On a small drone the battery is unplugged by hand behind the fan inlet, and the fixed half of that connector needs a mount. With X to the right, Y backward and Z up from the ground on the fan axis, the XT60 socket's mouth is at (-31, 61, 207) and faces backward. Its body is 15.6 mm high and 8.1 mm wide, and reaches 16 mm forward from the mouth. Its flange, 27 × 11 × 2 mm, stands upright, with its rear face at the mouth and two 2 mm screws 21 mm apart. The only support is an upright 3 mm plywood rib that points out at 135° from X, with its inner edge 53 mm from the axis and its outer edge at 66 mm. A wing support's bracket already grips this rib from 61.5 mm outward. Stay outside 42 mm radius, to leave the air free, and between 182 and 224 mm height. Allow for a 50 N pull on a tight plug. Three a year.

The pull is backward, and the rib points backward and outward. So the mount hooks round the rib's inner edge: a channel 3.2 mm wide and 8 mm deep, with 2 mm cheeks and a 2 mm back. Pulling the plug draws that back against the plywood, and the glue doesn't carry the load alone. The grip is 22 mm high, to resist twisting.

A frame 6 mm thick stands in front of the socket's flange, with a 16 × 8.5 mm opening for the body. Plugging in presses the flange on the frame. Unplugging loads the two screws with 25 N each, in 1.6 mm pilot holes through the full 6 mm.

The socket's body reaches forward to Y = 45. So the wall between it and the channel runs straight to Y = 44, 0.2 mm beside the body, and only then leans in to the channel. If it leaned in from Y = 47, it would overlap the body's last 1 mm by up to 0.2 mm.

Channel and frame stand at 45° to each other, which is awkward to mill but free in a print. I print it in PA12 powder, upright, so that the pull runs along the layers and not across them.

The part in CadQuery (millimetres):

```python
"""Socket holder. Origin at the battery socket's mouth. A frame for the socket's flange, and a channel that hooks round the left rib's inner edge."""

import math

import cadquery as cq

SLOT = 3.2  # takes the rib's 3 mm plywood, with glue
SERVO_PILOT = 1.6
RIB_ANGLES = (45, 135)
RIB_R = (53, 66)
EAR_R = 61
XT60 = (15.6, 8.1)
XT60_AT = cq.Vector(-31, 61, 207)
XT60_FLANGE, XT60_SCREWS = (27, 11, 2), 21  # its panel-mount flange
HOLDER_T, HOLDER_GRIP = 6, 22


def on_rib(radius, beside):
    a = math.radians(RIB_ANGLES[1])
    return (
        radius * math.cos(a) - beside * math.sin(a),
        radius * math.sin(a) + beside * math.cos(a),
    )


here = (-XT60_AT.x, -XT60_AT.y, 0)
face, cheek, left = XT60_AT.y - XT60_FLANGE[2], SLOT / 2 + 2, XT60_AT.x - XT60[1] / 2 - 0.2

channel = (
    cq.Workplane("XY", origin=here)
    .polyline([
        on_rib(RIB_R[0] - 2, cheek),
        on_rib(EAR_R, cheek),
        on_rib(EAR_R, -cheek),
        (left - 3, face),
        (left, face),
        (left, face - HOLDER_T - 9),  # straight to 1 mm past the socket's body
        on_rib(RIB_R[0] - 2, -cheek),
    ])
    .close()
    .extrude(HOLDER_GRIP / 2, both=True)
)
rib = (
    cq.Workplane("XY", origin=here)
    .transformed(rotate=(0, 0, RIB_ANGLES[1]))
    .moveTo(RIB_R[0] + EAR_R / 2, 0)
    .rect(EAR_R, SLOT)
    .extrude(HOLDER_GRIP / 2, both=True)
)

frame = (
    cq.Sketch()
    .rect(XT60_FLANGE[0], XT60_FLANGE[1] + 1)
    .vertices()
    .fillet(3)
    .reset()
    .rect(XT60[0] + 0.4, XT60[1] + 0.4, mode="s")
)
flange = (
    cq.Workplane(cq.Plane(origin=(0, -XT60_FLANGE[2], 0), xDir=(0, 0, 1), normal=(0, 1, 0)))
    .placeSketch(frame)
    .extrude(-HOLDER_T)
    .pushPoints([(-XT60_SCREWS / 2, 0), (XT60_SCREWS / 2, 0)])
    .cskHole(SERVO_PILOT, SERVO_PILOT + 2 * 0.2, 90, depth=HOLDER_T)
)

result = channel.cut(rib).union(flange)
```
